Everything on a robot's billet gripper hangs on this part. Datum: tool axis and flange face; x along the jaws' stroke, z up, mm.

- Flange ISO 9409-1-80-6-M8: screws at 30° and every 60°, 8 pin at x 40, centring ring 40 across.
- On the front:
  - air cylinder over x 30 to 116, z −48 to 40; M8 at x 58 and 82, z −39 and 31
  - guide rail: M5 at x −46, 14, 74, 134, z −78
  - post of the fixed finger, 30 × 140: M8 from behind at x −165, z −92, −66, 6, 32
  - guard hoop, M4 at x −45 and 80, z −112; sensor, M4 at x −20 and 24, z −111
- Hose clip behind: M5 at x 94, z 44.
- Grip force 1,020 N, acting 115 ahead of the front face, at z −228.
- Weight counts against the robot's payload. Radiant heat. 500 a year.

Weight counts at the end of an arm, so the plate is 6061-T6: 400 × 173 × 15 mm.

The grip force tries to fold it between the two fingers. From the middle of the plate's thickness the lever is 122.5 mm, and the moment 1,020 × 0.1225 = 125 N m. At the centring bore and its two nearest counterbores 104 mm of height remain, which makes 125,000 / 3,900 = 32 MPa. The jaws also grip 176 mm below the middle of that section, which adds 1,020 × 176 / 60,700 = 3 MPa at the lower edge, and the direct pull adds 1,020 / 1,560 = 0.7 MPa. That is 36 MPa in all, so 15 mm is ample, and the M5 and M8 threads get the full thickness.

Two of the flange screws lie under the cylinder. All six are therefore counterbored, which leaves their heads 0.5 mm below the face. They go in before the cylinder does.

The outline is cut by laser and the holes are made in a jig. Counterbores, centring bore and two slots of 72 × 10 mm are milled. The plate is too long to tumble, so its edges are broken on the machine before anodising. Seven spare 6.6 mm holes remain.

The model, in build123d:

```python
"""Gripper plate."""

import math
from dataclasses import dataclass
from build123d import *

LEAD = 0.6  # lead-in chamfer
PITCH = {3: 0.5, 4: 0.7, 5: 0.8, 6: 1, 8: 1.25, 10: 1.5, 12: 1.75, 16: 2, 20: 2.5}
CLEAR = {3: 3.4, 4: 4.5, 5: 5.5, 6: 6.6, 8: 9, 10: 11, 12: 13.5, 16: 18, 20: 22}
TOOL_BOLT_R = 40
TOOL_PIN = 8
GRIP_W, GRIP_Z, GRIP_T = 400, (-118, 55), 15
CYLINDER_AT = (55, -4)
GUIDE_Z = -78
GUIDE_SCREWS = (-46, 14, 74, 134)
SPARE_HOLES = [*((186, z) for z in (-90, -67, -23, 0)), (143, 47), (172, 47), (157, 20)]
CYLINDER_SCREWS = [(x, CYLINDER_AT[1] + v) for x in (58, 82) for v in (-35, 35)]
FINGER_X = 180
POST_T = 30
POST_SCREWS = (-92, -66, 6, 32)
GRIP_BORE, CLIP_SCREW = 40, (94, 44)
HOOP_X, HOOP_Z = (-45, 80), -111
SENSOR_X = 2
AXES = {"X": (Vector(1, 0, 0), Vector(0, 1, 0), Vector(0, 0, 1)),
        "Y": (Vector(0, 1, 0), Vector(1, 0, 0), Vector(0, 0, 1)),
        "Z": (Vector(0, 0, 1), Vector(1, 0, 0), Vector(0, 1, 0))}


def way(side):
    return AXES[side[1]][0] * (1 if side[0] == "+" else -1)


def spots(side, level, pairs=((0, 0),)):
    """Points at a level along the side's axis; pairs give the two other coordinates in the order x, y, z."""
    normal, first, second = AXES[side[1]]
    return [normal * level + first * u + second * v for u, v in pairs]


def on(side, point):
    """The plane through a point that looks toward a side."""
    return Plane(point, x_dir=AXES[side[1]][1], z_dir=way(side))


def polar(radius, angle, centre=(0, 0)):
    return centre[0] + radius * math.cos(math.radians(angle)), centre[1] + radius * math.sin(math.radians(angle))


def ring(radius, angles, centre=(0, 0)):
    return [polar(radius, angle, centre) for angle in angles]


def evenly(count, first=0):
    return tuple(first + 360 * k / count for k in range(count))


def outline(points):
    """A face inside corners (u, v), or (u, v, radius) where the corner is rounded."""
    with BuildSketch() as sketch:
        with BuildLine():
            Polyline(*[p[:2] for p in points], close=True)
        make_face()
        for u, v, radius in (p for p in points if len(p) == 3):
            fillet(sketch.vertices().sort_by_distance((u, v, 0))[0], radius)
    return sketch.face()


def oblong(u0, u1, v0, v1, radius=0):
    return [(u, v, radius) if radius else (u, v) for u, v in ((u0, v0), (u1, v0), (u1, v1), (u0, v1))]


def turned(profile, side="+Z", centre=(0, 0)):
    """A profile of (radius, height) revolved about a side's axis."""
    with BuildPart() as part:
        revolve(Plane.XZ * outline(profile), Axis.Z)
    return on(side, spots(side, 0, [centre])[0]) * part.part


def prism(points, axis, start, end, taper=0):
    """An outline across an axis, extruded from one level to another; taper narrows it toward the end."""
    plane = {"X": Plane.YZ.offset(start), "Y": Plane.XZ.offset(-start), "Z": Plane.XY.offset(start)}[axis]
    face, along = plane * (outline(points) if isinstance(points, list) else points), AXES[axis][0] * math.copysign(1, end - start)
    with BuildPart() as part:
        extrude(face if face.normal_at().dot(along) > 0 else -face, abs(end - start), taper=taper)
    return part.part


@dataclass
class Seat:
    """A round face or bore, open toward a side. points: the middle of each floor; cored: the hole that is there before; boss: a spigot left standing."""
    what: str
    side: str
    points: list
    d: float
    high: float
    cored: float = 0
    boss: float = 0
    fit: bool = False
    lead: bool = True

    def shape(self):
        r, b = self.d / 2, self.boss / 2
        mouth = [(r, self.high - LEAD), (r + LEAD, self.high)] if self.fit and self.lead and not b else [(r, self.high)]
        middle = [(b - LEAD, self.high), (b, self.high - LEAD)] if self.fit and b else [(b, self.high)]
        return turned([(b, 0), (r, 0), *mouth, *middle])


@dataclass
class Flat:
    """A pad or pocket with round corners; turn: its angle about its middle."""
    what: str
    side: str
    points: list
    w: float
    h: float
    high: float
    corner: float = 8.5
    turn: float = 0

    def shape(self):
        with BuildPart() as part:
            with BuildSketch():
                if 2 * self.corner < self.h:
                    RectangleRounded(self.w, self.h, self.corner, rotation=self.turn)
                else:
                    SlotOverall(self.w, self.h, rotation=self.turn)
            extrude(amount=self.high)
        return part.part


@dataclass
class Holes:
    """Holes from points on a face. kind: drill, flat (for a square bottom), ream or tap; depth: of the full diameter or the thread, or the wall that they pass."""
    what: str
    side: str
    points: list
    d: float
    depth: float
    kind: str = "drill"
    through: bool = False
    fine: float = 0

    @property
    def pitch(self):
        return self.fine or PITCH[self.d]

    @property
    def drill(self):
        return self.d - self.pitch if self.kind == "tap" else self.d - 0.2 if self.kind == "ream" else self.d

    @property
    def drilled(self):
        return self.depth + (0 if self.through or self.kind in ("drill", "flat") else 3 * self.pitch if self.kind == "tap" else 1.5)

    def shape(self):
        r, core = self.d / 2, self.drill / 2
        if self.through or self.kind == "flat":
            return turned(oblong(0, r, -self.depth, 0))
        pilot = [(core, -self.depth), (core, -self.drilled)] if core < r else []
        return turned([(0, 0), (r, 0), (r, -self.depth), *pilot, (0, -self.drilled - core * math.tan(math.radians(20)))])


def cutters(feature):
    shape = feature.shape()
    return [on(feature.side, point) * shape for point in feature.points]


def machine(features):
    """Cuts a list of features from the part that is being built."""
    for feature in features:
        add(cutters(feature), mode=Mode.SUBTRACT)


TOOL_BOLTS = ring(TOOL_BOLT_R, evenly(6, 30))
SENSOR_SCREWS = [(SENSOR_X + u, HOOP_Z) for u in (-22, 22)]
POST_X = -FINGER_X + POST_T / 2
GRIP_CUTS = [
    Seat("flange screw counterbores", "+Y", spots("+Y", 6.5, TOOL_BOLTS), 14.5, GRIP_T - 6.5),
    Seat("centring bore", "+Y", spots("+Y", -0.5), GRIP_BORE, GRIP_T + 0.5, fit=True),
    Flat("hose slots", "+Y", spots("+Y", -0.5, [(138, -28), (138, -54)]), 72, 10, GRIP_T + 0.5, corner=5),
    Holes("flange screws", "+Y", spots("+Y", GRIP_T, TOOL_BOLTS), CLEAR[8], GRIP_T, through=True),
    Holes("flange pin", "+Y", spots("+Y", GRIP_T, [(TOOL_BOLT_R, 0)]), TOOL_PIN, GRIP_T, "ream", through=True),
    Holes("post screws", "+Y", spots("+Y", GRIP_T, [(POST_X, z) for z in POST_SCREWS]), CLEAR[8], GRIP_T, through=True),
    Holes("cylinder screws", "+Y", spots("+Y", GRIP_T, CYLINDER_SCREWS), 8, GRIP_T, "tap", through=True),
    Holes("rail screws", "+Y", spots("+Y", GRIP_T, [(x, GUIDE_Z) for x in GUIDE_SCREWS]), 5, GRIP_T, "tap", through=True),
    Holes("spare holes", "+Y", spots("+Y", GRIP_T, SPARE_HOLES), CLEAR[6], GRIP_T, through=True),
    Holes("hose clip screw", "+Y", spots("+Y", GRIP_T, [CLIP_SCREW]), 5, GRIP_T, "tap", through=True),
    Holes("hoop and sensor screws", "+Y", spots("+Y", GRIP_T, [(x, HOOP_Z - 1) for x in HOOP_X] + SENSOR_SCREWS), 4, GRIP_T, "tap", through=True),
]
GRIP_EDGE = oblong(-GRIP_W / 2, GRIP_W / 2, *GRIP_Z, 5)

with BuildPart() as part:
    add(prism(GRIP_EDGE, "Y", 0, GRIP_T))
    machine(GRIP_CUTS)

result = part.part
```
